- Small upright trim piece on top of a cleaning robot, one on each side of its screen.
- Stands on a flat plastic skin, 3 mm thick, with a 5.5 mm hole. Datum: that hole's axis.
- Held from below by one M5 × 16 screw, which reaches 13 mm above the skin.
- The screen's frame begins 29 mm to one side. A lifting hole of 26 mm lies 58 mm ahead.
- Sleeves and cloths brush against it, and it is wiped with detergent.
- Nothing may show from above, and it must have no sharp point.
- 300 a year.

At 300 a year a mould isn't worth having, so I turn the piece from black acetal rod. The colour goes right through, so scratches don't show, and detergent doesn't harm it.

The base is 22 mm across, four times the hole, and stands steady on the skin while staying 18 mm clear of the screen's frame. A straight rim 4 mm high gives the chuck something to grip and avoids a feather edge at the foot. Above it the piece tapers to a 6 mm tip at 27 mm, rounded by 2 mm so that it neither pricks a hand nor catches a cloth.

The M5 thread is cut straight into the plastic from below, 15 mm deep, so the screw's 13 mm never reach the bottom. At that depth the taper still leaves 4.7 mm of wall round the thread. An insert would add a part to a piece that carries no load.

The part in build123d (millimetres):

```python
"""Cone."""

from build123d import *

CUT = Mode.SUBTRACT


def rod(d, a, b, mode=Mode.ADD):
    """A cylinder from point a to point b."""
    way = Vector(b) - Vector(a)
    add(Solid.make_cylinder(d / 2, way.length, Plane(origin=a, z_dir=way)), mode=mode)


def outline(points, r=0):
    """A closed figure through the points, its corners rounded by r, or by a point's third number."""
    face = Face(Wire.make_polygon([p[:2] for p in points]))
    for p in points:
        if radius := (p[2] if len(p) > 2 else r):
            face = face.fillet_2d(radius, [face.vertices().sort_by_distance((*p[:2], 0))[0]])
    return face if face.normal_at().Z > 0 else -face


def lathe(points, mode=Mode.ADD, r=0):
    """Turns a half section of (radius, z) points about the z axis."""
    revolve(Plane.XZ * outline(points, r), Axis.Z, mode=mode)


CONE_D, CONE_H, CONE_THREAD = 22, 27, 15

with BuildPart() as cone:
    lathe([(0, 0), (CONE_D / 2, 0), (CONE_D / 2, 4), (3, CONE_H, 2), (0, CONE_H)])
    rod(5, (0, 0, 0), (0, 0, CONE_THREAD), CUT)

result = cone.part
```
